Please design the upper face of the hub of an eight-rotor rescue aircraft. Datum: hub centre, x along the first arm.

- Eight arms lie below, 45° apart. Each is clamped by M3 through screws at radii 72 and 105 mm, 14.5 mm either side of its line, and has one more M3 screw on its line at 105 mm.
- M3 posts for a battery tray stand above at (±89, ±19) and (±30, ±23).
- A battery socket is held by two M3 screws, 104 mm out along 112.5° and 18 mm to either side. It measures 44 × 15 mm and must pass up through the plate, as must other leads, near x = ±45.
- A 50 × 36 mm controller is taped to the middle.

Each rotor lifts 23 N at 525 mm. A second plate, 26 mm below, shares the bending. Expect salt spray. Every gram costs flight time. We need 100 a year.

The plate has to tie eight arms together and let leads through, at little weight. I rout it from 2 mm carbon-epoxy sheet, which needs no tooling when the holes change.

An arm's moment at its outer clamp is 23 × 420 mm = 9.7 N m. Over 28 mm between the two plates' middles that is 345 N in the sheet. Between the bay windows, near the inner screws, about 40 × 2 mm is left, so the stress there stays under 5 MPa. Further in, only the third and the seventh arm have a clear path. The lead openings cut into the paths of the four slanting arms. At worst all 345 N of such an arm passes on one side, through 34 × 2 mm and 10 mm off its middle, which gives 5 + 9 = 14 MPa. The openings lie right across the path of the other two, the first and the fifth. Their force goes round through two necks, each 10 mm wide, between the opening and the bay windows. At worst half of it, 172 N, acts at a screw 17.5 mm inside the opening's end. That is 3.0 N m, or about 90 MPa in 10 × 2 mm. The sheet bears 600 MPa, so strength is no worry.

That allows a window in each of the eight bays, which together save about 10 g. The rim has a lobe for each arm, with 9 mm of sheet outside the outer screws.

Two openings of 20 × 64 mm at x = ±45 pass the socket and leave the middle whole for the controller. Their corners have 4 mm radii. Cut carbon is sharp and conducts, so both edges get rubber trim, which still leaves 18 × 62 mm.

The model, in CadQuery:

```python
"""Top plate."""

import math
import cadquery as cq

PLATE_T = 2
M3_CLEAR = 3.2
CLAMP_BOLT = 14.5
ARMS = 8
ARM_STEP = 360 / ARMS
HUB_CLAMPS = (72, 105)
HUB_R, HUB_LOBE, HUB_BAY = 116, 24, 110
HUB_WINDOW = ((76, 5), (94, 9))  # from the centre and radius of each end
LEAD_WINDOW_X, LEAD_WINDOW = 45, (20, 64, 4)
TRAY_POSTS = [(sx * x, sy * y) for x, y in ((89, 19), (30, 23)) for sx in (-1, 1) for sy in (-1, 1)]
PLUG_ANGLE = 2.5 * ARM_STEP
PLUG_AT = 94
PLUG_EARS = [(10, -18), (10, 18)]


def polar(r, angle, across=0):
    """The point r along a ray at that angle, and across to its left."""
    c, s = math.cos(math.radians(angle)), math.sin(math.radians(angle))
    return r * c - across * s, r * s + across * c


HUB_BOLTS = [polar(r, ARM_STEP * k, s * CLAMP_BOLT) for k in range(ARMS) for r in HUB_CLAMPS for s in (-1, 1)]
HUB_KEYS = [polar(HUB_CLAMPS[1], ARM_STEP * k) for k in range(ARMS)]
PLUG_BOLTS = [polar(PLUG_AT + x, PLUG_ANGLE, y) for x, y in PLUG_EARS]


def outline(points, radius):
    """A polygon with round corners."""
    return cq.Workplane("XY").polyline(points).close().extrude(PLATE_T).edges("|Z").fillet(radius)


def pear(a, ra, b, rb):
    """Two circles on the x axis, joined by their tangents."""
    lean = math.degrees(math.acos((ra - rb) / (b - a)))
    (ax, ay), (bx, by) = polar(ra, lean), polar(rb, lean)
    return (
        cq.Workplane("XY")
        .moveTo(a + ax, ay)
        .threePointArc((a - ra, 0), (a + ax, -ay))
        .lineTo(b + bx, -by)
        .threePointArc((b + rb, 0), (b + bx, by))
        .close()
        .extrude(PLATE_T)
    )


def hub():
    """A lobe for each arm, and a window in each bay between two arms."""
    corners = [p for k in range(ARMS) for p in (polar(HUB_R, ARM_STEP * k, -HUB_LOBE), polar(HUB_R, ARM_STEP * k, HUB_LOBE), polar(HUB_BAY, ARM_STEP * (k + 0.5)))]
    body, window = outline(corners, 8), pear(*HUB_WINDOW[0], *HUB_WINDOW[1])
    for k in range(ARMS):
        body = body.cut(window.rotate((0, 0, 0), (0, 0, 1), ARM_STEP * (k + 0.5)))
    return body


width, height, corner = LEAD_WINDOW
lead_windows = (
    cq.Workplane("XY")
    .rarray(2 * LEAD_WINDOW_X, 1, 2, 1)
    .rect(width, height)
    .extrude(PLATE_T)
    .edges("|Z")
    .fillet(corner)
)

plate = (
    hub()
    .cut(lead_windows)
    .faces(">Z")
    .workplane(origin=(0, 0, PLATE_T))
    .pushPoints(HUB_BOLTS + HUB_KEYS + TRAY_POSTS + PLUG_BOLTS)
    .hole(M3_CLEAR)
)

result = plate
```
